In a robot vacuum, air leaves the dust bin sideways and enters a fan from above. This duct joins the two. Datum: fan axis and the fan's top face; the bin lies toward -x; mm.

- Fan inlet: Ø30, with a foam ring on it, Ø31 inside, Ø40 outside and 1.5 thick.
- Three 2.9 screws at radius 36, at 105, 225 and 350 degrees from +x, also hold the fan to its posts.
- The bin's wall stands at x -35.1. Its vent spans y ±18 and z 3 to 10.4.
- A foam frame, 3 thick, seals duct to bin. It is 44 × 18 outside and 36 × 10 inside, centred at z 8, and is glued to the duct.
- The bin slides in and out along y, past this foam, thousands of times.
- Suction: 3,000 Pa.
- Leads pass above z 18.
- 60,000 a year.

A flat passage suits the low space, and ABS at 2 mm is stiff enough: 3,000 Pa on 40 × 50 mm is only 6 N.

- The passage is 36 × 10 inside and runs straight from the mouth to a round end over the fan. One slide can therefore form it together with the mouth.
- A Ø31 opening in the floor matches the foam ring.
- Under each screw ear a Ø6.8 pad holds the floor 1 mm off the fan. The 1.5 foam is always squeezed by a third, however hard the screws are driven.
- The mouth ends in a flange of about 45 × 19, which backs the whole foam frame. Its face at x -33.1 leaves 2 mm to the bin, so the 3 mm foam seals without dragging too hard.
- The flange's top is at z 17.5, under the leads.

The part in FreeCAD (millimetres):

```python
"""Fan duct, drawn in the robot's coordinates: the fan's axis stands at x 101, y 79, and its top face at z 52."""

import FreeCAD as App
import Part
from FreeCAD import Vector
from math import cos, radians, sin, tan


def polar(radius, angle, origin=(0, 0)):
    return origin[0] + radius * cos(radians(angle)), origin[1] + radius * sin(radians(angle))


WALL = 2
DRAFT = 0.6
SCREW = 2.9  # thread-forming, ISO 7049
CLEAR = {SCREW: 3.2}
FAN_AT = (101, 79)
FAN_Z = (28, 52)
FAN_SCREWS = [polar(36, angle, FAN_AT) for angle in (105, 225, 350)]
DUCT_MOUTH_X, DUCT_HALF, DUCT_Z = 67.9, 20, (53, 67)


def lean(length):
    """How far a drafted wall moves in over the length."""
    return length * tan(radians(DRAFT))


def rect(x0, x1, y0, y1, z):
    return Part.makePolygon([Vector(x0, y0, z), Vector(x1, y0, z), Vector(x1, y1, z), Vector(x0, y1, z), Vector(x0, y0, z)])


def duct_mouth(grow, x):
    y0, y1 = FAN_AT[1] - DUCT_HALF - grow, FAN_AT[1] + DUCT_HALF + grow
    z0, z1 = DUCT_Z[0] - grow, DUCT_Z[1] + grow
    return Part.makePolygon([Vector(x, y0, z0), Vector(x, y1, z0), Vector(x, y1, z1), Vector(x, y0, z1), Vector(x, y0, z0)])


def ear_plate(angle, ear, r, z, height):
    """A band from the fan's axis to the ear, with a round end."""
    a, b = Vector(*polar(r, angle - 90, ear), z), Vector(*polar(r, angle + 90, ear), z)
    c, d = Vector(*polar(r, angle + 90, FAN_AT), z), Vector(*polar(r, angle - 90, FAN_AT), z)
    end = Part.Arc(a, Vector(*polar(r, angle, ear), z), b)
    sides = [Part.LineSegment(b, c), Part.LineSegment(c, d), Part.LineSegment(d, a)]
    outline = Part.Wire([edge.toShape() for edge in [end] + sides])
    return Part.Face(outline).extrude(Vector(0, 0, height))


def duct_room():
    low, high = DUCT_Z
    end = FAN_AT[0] + DUCT_HALF
    room = Part.makeLoft([duct_mouth(-2, DUCT_MOUTH_X), duct_mouth(-2 - lean(end - DUCT_MOUTH_X), end)], True, True)
    centre = Vector(*FAN_AT, low)
    nose = Part.makeCylinder(DUCT_HALF - 2.4, high - low, centre, Vector(0, 0, 1), 180).rotated(centre, Vector(0, 0, 1), -90)
    straight = Part.makeBox(FAN_AT[0] - DUCT_MOUTH_X, 2 * DUCT_HALF, high - low, Vector(DUCT_MOUTH_X, FAN_AT[1] - DUCT_HALF, low))
    return room.common(nose.fuse(straight))


low, high = DUCT_Z
centre = Vector(*FAN_AT, low)
y0, y1 = FAN_AT[1] - DUCT_HALF, FAN_AT[1] + DUCT_HALF

# the body: a straight length and a half-round end
inset = lean(high - low)
straight = Part.makeLoft([
    rect(DUCT_MOUTH_X, FAN_AT[0], y0, y1, low),
    rect(DUCT_MOUTH_X, FAN_AT[0], y0 + inset, y1 - inset, high),
], True, True)
nose = Part.makeCone(DUCT_HALF, DUCT_HALF - inset, high - low, centre, Vector(0, 0, 1), 180)
nose = nose.rotated(centre, Vector(0, 0, 1), -90)
duct = straight.fuse(nose)

# the ears and their bosses
plates = [ear_plate(angle, ear, 3.5, low, WALL) for angle, ear in zip((105, 225, 350), FAN_SCREWS)]
bosses = [Part.makeCylinder(3.4, low - FAN_Z[1], Vector(*ear, FAN_Z[1])) for ear in FAN_SCREWS]

# the flange round the mouth
inset = lean(high + 2.5 - low)
flange = Part.makeLoft([
    rect(DUCT_MOUTH_X, DUCT_MOUTH_X + 1.9, y0 - 2.5, y1 + 2.5, low),
    rect(DUCT_MOUTH_X, DUCT_MOUTH_X + 1.9 - inset, y0 - 2.5 + inset, y1 + 2.5 - inset, high + 2.5),
], True, True)
flange_foot = Part.makeBox(1.9, y1 - y0 + 5, 2.5, Vector(DUCT_MOUTH_X, y0 - 2.5, low - 2.5))

duct = duct.multiFuse(plates + bosses + [flange, flange_foot]).removeSplitter()
duct = duct.cut(duct_room())

# the fan's opening and the screw holes
depth = low + 3 - FAN_Z[1]
duct = duct.cut(Part.makeCylinder(15.5, depth, Vector(*FAN_AT, FAN_Z[1])))
for ear in FAN_SCREWS:
    duct = duct.cut(Part.makeCylinder(CLEAR[SCREW] / 2, depth, Vector(*ear, FAN_Z[1])))

result = duct.removeSplitter()
Part.show(result)
```
